The moving column that raises one corner of a container, 100 mm, in a dusty hall. Heights from the shelf, lowered.

- Guide bush, 60 mm bore, from 183 to 213, with a wiper above it.
- Top face at 223; the load pad screws in there with an M16 stud, 22 mm long.
- Lift nut below: flange top at 38, 42 mm spigot up to 76, four M4 screws on a 51 mm circle.
- The 30 mm lift screw reaches up inside to 180. Its grease must be refilled from above, with the pad off.
- A key, 14 × 22 mm with one M6 screw, sits at height 52 and stops rotation; its inner face is 27.5 mm from the axis.
- Upper stop: a ring of 61 mm bore at 169, to be met after 102 mm of travel. The drive can push 12 kN into it.
- Tube round the lower part: 66 mm bore.
- Load 6.7 kN down and 710 N sideways, 21 mm above the top face. 160 a year.

The bush and the screw inside settle the diameters, not the load: at full lift, 6,700 N on the 1,804 mm² of the hollow shaft and 710 N × 146 mm on its 18,400 mm³ make 9 MPa together. I turn and bore it from C45 bar. The shaft is ground to 59.94 mm and hard chromed, since dust will reach the wiper.

A 64 mm collar at the lower end does three jobs. Its top at height 67 is the upper stop; 12 kN on the 294 mm² ring that meets the stop is 41 MPa. It gives the M4 threads wall, and it holds the key in a 4.5 mm deep pocket, so that the M6 screw is not sheared. A 3 mm relief above the collar lets the grinding wheel run out.

The 36 mm bore ends at 184, 4 mm above the screw, and serves as the grease reservoir. A 5 mm way beside the M16 thread fills it through a flush nipple.

The model, in build123d:

```python
"""Ram."""

from math import cos, radians, sin
from build123d import *

DECK_Z = 590
SHELF_T = 8
RIB_Z = 362
SHELF_Z = RIB_Z + SHELF_T
STROKE = 100
OVERRUN = 2
PAD_STUD = 16
FOOT_T = 17
BARREL_L = 158
GLAND_SPIGOT = 6
GLAND_Z, GLAND_TOP = FOOT_T + BARREL_L, DECK_Z - SHELF_Z
NUT_Z, NUT_L, NUT_D, NUT_FLANGE, NUT_PCD = 26, 50, 42, 12, 51
RAM_D, RAM_Z, RAM_TOP, RAM_ROOM, RAM_ROOM_Z = 60, NUT_Z + NUT_FLANGE, GLAND_TOP + OVERRUN + 1, 36, 184
RAM_COLLAR_D, RAM_COLLAR_Z = 64, GLAND_Z - GLAND_SPIGOT - STROKE - OVERRUN  # the upper stop, under the gland's spigot
NIPPLE = (6, 8)
GREASE_WAY = 5
RAM_NIPPLE = (0, 14.5)
KEY_W, KEY_L, KEY_Z, KEY_X = 14, 22, 52, (27.5, 47.5)
PITCH = {3: 0.5, 4: 0.7, 5: 0.8, 6: 1, 8: 1.25, 10: 1.5, 12: 1.75, 16: 2}
CUT, UP = Mode.SUBTRACT, (Align.CENTER, Align.CENTER, Align.MIN)


def across(z):
    return Plane.XY.offset(z)


def circle_of(diameter, count, start=0):
    return [(diameter / 2 * cos(radians(start + k * 360 / count)), diameter / 2 * sin(radians(start + k * 360 / count))) for k in range(count)]


def outline(plane, points, radius=0):
    with BuildSketch(plane) as sketch:
        turn = sum(a[0] * b[1] - a[1] * b[0] for a, b in zip(points, points[1:] + points[:1]))
        Polygon(*(points if turn > 0 else points[::-1]), align=None)
        if radius:
            fillet(sketch.vertices(), radius)
    return sketch.sketch


def rod(diameter, z0, z1, points=((0, 0),), plane=Plane.XY, mode=Mode.ADD):
    with Locations(*[plane.location * Pos(a, b, min(z0, z1)) for a, b in points]):
        Cylinder(diameter / 2, abs(z1 - z0), align=UP, mode=mode)


def drill(plane, points, diameter, depth):
    rod(diameter, -depth, 0, points, plane, CUT)


def tap_blind(plane, points, size, depth):
    """A blind thread; the core hole goes three pitches deeper."""
    drill(plane, points, size, depth)
    drill(plane, points, round(size - PITCH[size] + 0.01, 1), depth + 3 * PITCH[size])


def turned(*profile, mode=Mode.ADD):
    """Revolves (diameter, z) points about Z."""
    revolve(outline(Plane.XZ, [(d / 2, z) for d, z in profile]), Axis.Z, mode=mode)


def grease_way(plane, at, depth):
    drill(plane, [at], *NIPPLE)
    drill(plane, [at], GREASE_WAY, depth)


def key_slot(plane, width, length, centre):
    with BuildSketch(plane) as slot:
        with Locations((0, centre)):
            SlotOverall(length, width, rotation=90)
    return slot.sketch


RAM_FIT, RAM_SEAT_Z, RAM_THREAD, KEY_PLAY = RAM_D - 0.06, NUT_Z + NUT_L + 2, 25, 0.04
RAM_RELIEF = (RAM_D - 1, 3)  # for the grinding wheel

with BuildPart() as ram:
    neck, shaft = RAM_RELIEF[0], RAM_COLLAR_Z + RAM_RELIEF[1]
    turned((NUT_D + 1.6, RAM_Z), (RAM_COLLAR_D - 1, RAM_Z), (RAM_COLLAR_D, RAM_Z + 0.5), (RAM_COLLAR_D, RAM_COLLAR_Z), (neck, RAM_COLLAR_Z), (neck, shaft), (RAM_FIT, shaft),
           (RAM_FIT, RAM_TOP - 1), (RAM_FIT - 2, RAM_TOP), (0, RAM_TOP), (0, RAM_ROOM_Z), (RAM_ROOM, RAM_ROOM_Z), (RAM_ROOM, RAM_SEAT_Z), (NUT_D, RAM_SEAT_Z), (NUT_D, RAM_Z + 0.8))
    tap_blind(across(RAM_TOP), [(0, 0)], PAD_STUD, RAM_THREAD)
    tap_blind(Plane(origin=(0, 0, RAM_Z), z_dir=(0, 0, -1)), circle_of(NUT_PCD, 4, 45), 4, 11)
    extrude(key_slot(Plane.YZ.offset(KEY_X[0]), KEY_W + KEY_PLAY, KEY_L + KEY_PLAY, KEY_Z), 5, mode=CUT)
    drill(Plane.YZ.offset(KEY_X[0]), [(0, KEY_Z)], 6, 10)
    grease_way(across(RAM_TOP), RAM_NIPPLE, RAM_TOP - RAM_ROOM_Z)  # the room round the screw is the reservoir

result = ram.part
```
